At the left rear corner of a desktop plotter there is a side rail but no crossbar, so the leg has to hold up both the rail and the corner of the steel bed. Quantity: 1,500 a year.

Take heights from the desk, and sideways sizes from the foot's centre. The rail is 20 mm square, and its end face is the datum plane. Its M5 thread is 10 mm outboard, 34 mm up. The bed's underside is 44 mm up; an M4 screw comes down through it 10 mm inboard and 10 mm ahead of the plane, and nothing can be reached from below to hold a nut. The rubber foot, 14 mm across and 6 high, sits 10 mm ahead of the plane with an M3 screw from below. A belt may leave through the slot in the rail's top, its underside at 39.1 mm.

A hand on the bed's corner presses with 200 N, and the foot then carries 220 N. Dry rooms.

I need two shelves on one upright: a sole for the foot and a tab for the bed. Both bend the same way from one laser-cut blank of 3 mm DC01, powder-coated.

The tab's upper face lies at 44 mm, against the bed, and its hole is tapped M4 because no nut can be held there. It is 19 mm wide, so the hand's 200 N gives 200 x 11.5 / 28.5 mm³ = 81 MPa. The sole, 20 mm wide, sees 84 MPa under 220 N. Both stay below the 140 MPa I allow for this steel.

Beside the tab the plate stops at 39 mm to let the belt out, so a 3 mm relief slot parts the two and lets the tab bend without tearing its neighbour. One 5.5 mm hole takes the rail's screw; the bed's screw, on the other side, keeps the leg from turning about it.

CAD program (OpenSCAD, mm):

```openscad
// Left rear leg. z runs up from the desk and y ahead from the rail's end face; once mirrored at the end, x runs outboard from the foot's centre.

$fn = 96;
eps = 0.01;

PROFILE = 20;
HALF = PROFILE / 2;
CLEAR_5 = 5.5;  // clearance hole, ISO 273
RAIL_Z = 34;  // the rail's centre above the desk
RAIL_TOP = RAIL_Z + HALF;
LEG_T = 3;
LEG_R = 2;
LEG_W = 40;
LEG_TOP = 39;
LEG_WAIST = 24;
LEG_SOLE_W = 20;
LEG_REACH = 18;
LEG_TAB = [1, 20];  // the rear legs' tab under the bed, from the leg's middle
LEG_CORNER = 3;
FOOT_H = 6;

SOLE_ROOT = FOOT_H + LEG_T + LEG_R;
TAB_ROOT = RAIL_TOP - LEG_T - LEG_R;

function xy(p) = [p[0], p[1]];
function unit(v) = v / norm(v);
function arc(c, r, from, sweep) =
    let (n = ceil($fn * abs(sweep) / 360))
    [for (i = [0:n]) let (a = from + sweep * i / n) c + r * [cos(a), sin(a)]];

// The arc that rounds corner p, between its neighbours a and b.
function rounded(a, p, b, r) =
    let (
        u = unit(a - p),
        v = unit(b - p),
        h = acos(u * v) / 2,
        c = p + unit(u + v) * r / sin(h),
        start = p + u * r / tan(h) - c
    )
    arc(c, r, atan2(start[1], start[0]), sign(cross(-u, v)) * (180 - 2 * h));

// A face through corners [x, y], or [x, y, radius] where they are rounded.
module outline(points) {
    n = len(points);
    polygon([
        for (i = [0:n - 1])
            let (p = points[i])
            each len(p) == 3
                ? rounded(xy(points[(i + n - 1) % n]), xy(p), xy(points[(i + 1) % n]), p[2])
                : [p]
    ]);
}

// A right-angle flange. root: the middle of the line where the bend leaves the sheet's inner face;
// toward: 1 up, -1 down; reach: from that face.
module flange(root, toward, width, reach, t, r) {
    translate(root)
        rotate([0, -90 * toward, 0])
            linear_extrude(width, center = true)
                polygon(concat(
                    [[-eps, -t]],
                    arc([0, r], r + t, -90, 90),
                    [[r + t, reach], [r, reach]],
                    arc([0, r], r, 0, -90),
                    [[-eps, 0]]
                ));
}

// A leg's upright face, between its bends.
module leg_face() {
    half = LEG_W / 2;
    sole = LEG_SOLE_W / 2;
    relief = [
        [LEG_TAB[0], TAB_ROOT - LEG_T / 2, 1],
        [LEG_TAB[0] - LEG_T, TAB_ROOT - LEG_T / 2, 1],
        [LEG_TAB[0] - LEG_T, LEG_TOP]
    ];
    top = concat([[LEG_TAB[1], TAB_ROOT], [LEG_TAB[0], TAB_ROOT]], relief);
    difference() {
        outline(concat(
            [[-sole, SOLE_ROOT], [sole, SOLE_ROOT], [sole, SOLE_ROOT + LEG_T], [half, LEG_WAIST, LEG_CORNER]],
            top,
            [[-half, LEG_TOP, LEG_CORNER], [-half, LEG_WAIST, LEG_CORNER], [-sole, SOLE_ROOT + LEG_T]]
        ));
        translate([-HALF, RAIL_Z])
            circle(d = CLEAR_5);
    }
}

// A corner plate with its sole bent inward (+y), and a tapped tab that carries the bed.
module leg() {
    difference() {
        union() {
            rotate([90, 0, 0])
                linear_extrude(LEG_T)
                    leg_face();
            flange([0, 0, SOLE_ROOT], -1, LEG_SOLE_W, LEG_REACH, LEG_T, LEG_R);
            flange([(LEG_TAB[0] + LEG_TAB[1]) / 2, 0, TAB_ROOT], 1, LEG_TAB[1] - LEG_TAB[0], LEG_REACH, LEG_T, LEG_R);
        }
        translate([0, HALF, FOOT_H - eps])
            cylinder(d = 3, h = LEG_T + 2 * eps);
        translate([HALF, HALF, RAIL_TOP - LEG_T - eps])
            cylinder(d = 4, h = LEG_T + 2 * eps);
    }
}

mirror([1, 0, 0])
    leg();
```
